This part closes the left front of an animatronic figure's trunk frame and carries neck, arms and one motor. 60 a year.

Datum: the hip; u forward along the trunk, v up.

- Frame tubes, 30 mm square, centred at v = 160 and −35, end at u = 420. The part lies on their outer sides.
- Arm gearmotor outside, shaft inward at (220, 100): 22 mm boss; three M6 on a 50.8 mm circle, the first toward +u. Its can, 60 mm across, runs forward at v = 62, from u = 272 to 378.
- Flange bearings for 20 mm shafts at (505, 5) and (630, 139): two M10 each, 90 mm apart, on lines at 90° and 75° to u. Turning rings are 28.2 mm across.
- Two 16 mm bars end here, at (435, 4) and (480, −60).
- From the left, a driver must reach the neck gearmotor's three M6 screws on a 50.8 mm circle about (350, 80), the M8 screw on its crank, 25 mm from that centre, and the arm lever's M8 screw at (506, 100).
- Load: 800 N at the arm bearing.

Everything here bolts or welds to one plane, so the part is a single 5 mm S235 plate, laser-cut. One cut fixes the motor, both bearings and the bars relative to each other.

Its rear edges match the outer edges of the tubes, at v = 175 and −50, for long welds. It begins at u = 180, 40 mm behind the motor's shaft. Past the tubes the outline dips to v = −80 round the lower bar, then narrows to a nose that carries the neck bearing.

The far screws need a view through the plate. Three M6 heads on their circle span 61 mm, and the crank's 13 mm screw head sweeps 63 mm, so the window is 80 mm; a 24 mm hole passes the 13 mm head of the arm lever's M8 screw. The arm gearmotor's can covers the window up to v = 92 and hides two of the three M6 heads, at v = 80 and 58. So the neck gearmotor is screwed on first, and the arm gearmotor comes off before it is changed; the crank's screw, turned uppermost, is reached above the can. Bearing holes are 36 mm, clear of the turning rings. The bars sit in 16.3 mm holes and are welded.

The part in OpenSCAD (millimetres):

```openscad
// Left cheek plate. A driver reaches the screws of the neck's gearmotor and crank through its window, and that of the arm lever through a hole.

$fn = 96;

SIDES = [-1, 1];
BOX_30 = 30;
CHEEK = 5;
SLIP = 0.3;  // play of a tube or hub in the laser-cut hole that it is welded into
CLEAR_6 = 6.6;  // ISO 273
CLEAR_10 = 11;
TRUNK_SLOPE = 27;
NECK_PIVOT = [630, 139];
NECK_LEAN = 12;
SHOULDER = [505, 5];  // along and above the trunk's axis
ARM_SWING = 12;
UPPER = 160;
LOWER = -35;
CHEEK_NOSE = [[420, -50], [466, -80], [498, -80], [528, -54], [548, 25], [600, 58], [672, 62], [662, 198], [630, 204], [590, 148], [480, 148], [420, 175]];
CHEEK_BACK = 180;
CORNER = 10;
DRIVER_WINDOW = 80;
DRIVER_HOLE = 24;
SHAFT_HOLE = 36;
OVERRUN = 3;
STOP_ARM = 30;
STOP_BAR = 16;
STOP_BAR_RADIUS = 70;
ARM_STOP_ANGLE = 215;
WIPER_PCD = 50.8;
WIPER_BOSS = 22;
UNIT_BOLTS = 90;

function polar(r, degrees) = r * [cos(degrees), sin(degrees)];
function bearing_of(v) = atan2(v.y, v.x);

// staggered, so that a straight driver reaches their screws
NECK_MOTOR = [350, 80];
ARM_MOTOR = [220, 100];
MOTOR_ANGLE = 0;

ARM_CRANK = 20;
ARM_LEVER = 95;
ARM_BASE = ARM_MOTOR - SHOULDER;
ARM_LEVER_ANGLE = bearing_of(ARM_BASE) - acos(sqrt(pow(ARM_LEVER, 2) - pow(ARM_CRANK, 2)) / norm(ARM_BASE));
ARM_TIP = SHOULDER + polar(ARM_LEVER, ARM_LEVER_ANGLE);

// Two pins that an arm meets a little past its swing
STOP_ASIDE = ARM_SWING + OVERRUN + asin((STOP_ARM + STOP_BAR) / 2 / STOP_BAR_RADIUS);
HALF_30 = BOX_30 / 2;

module hole(point, d) {
    translate(point) circle(d = d);
}

// Rounds the outer corners, then the inner ones
module rounded(radius) {
    offset(r = -radius) offset(delta = radius)
        offset(r = radius) offset(delta = -radius)
            children();
}

module wiper_holes(centre, angle) {
    for (a = [0, 120, 240])
        hole(centre + polar(WIPER_PCD / 2, angle + a), CLEAR_6);
}

module unit_holes(centre, turn) {
    hole(centre, SHAFT_HOLE);
    for (s = SIDES)
        hole(centre + polar(s * UNIT_BOLTS / 2, turn), CLEAR_10);
}

linear_extrude(height = CHEEK)
    difference() {
        rounded(CORNER)
            polygon(concat(
                [[CHEEK_BACK, LOWER - HALF_30]],
                CHEEK_NOSE,
                [[CHEEK_BACK, UPPER + HALF_30]]
            ));

        hole(NECK_MOTOR, DRIVER_WINDOW);
        hole(ARM_TIP, DRIVER_HOLE);

        hole(ARM_MOTOR, WIPER_BOSS + 1);
        wiper_holes(ARM_MOTOR, MOTOR_ANGLE);
        for (s = SIDES)
            hole(SHOULDER + polar(STOP_BAR_RADIUS, ARM_STOP_ANGLE + s * STOP_ASIDE), STOP_BAR + SLIP);

        unit_holes(NECK_PIVOT, 90 + NECK_LEAN - TRUNK_SLOPE);
        unit_holes(SHOULDER, 90);
    }
```
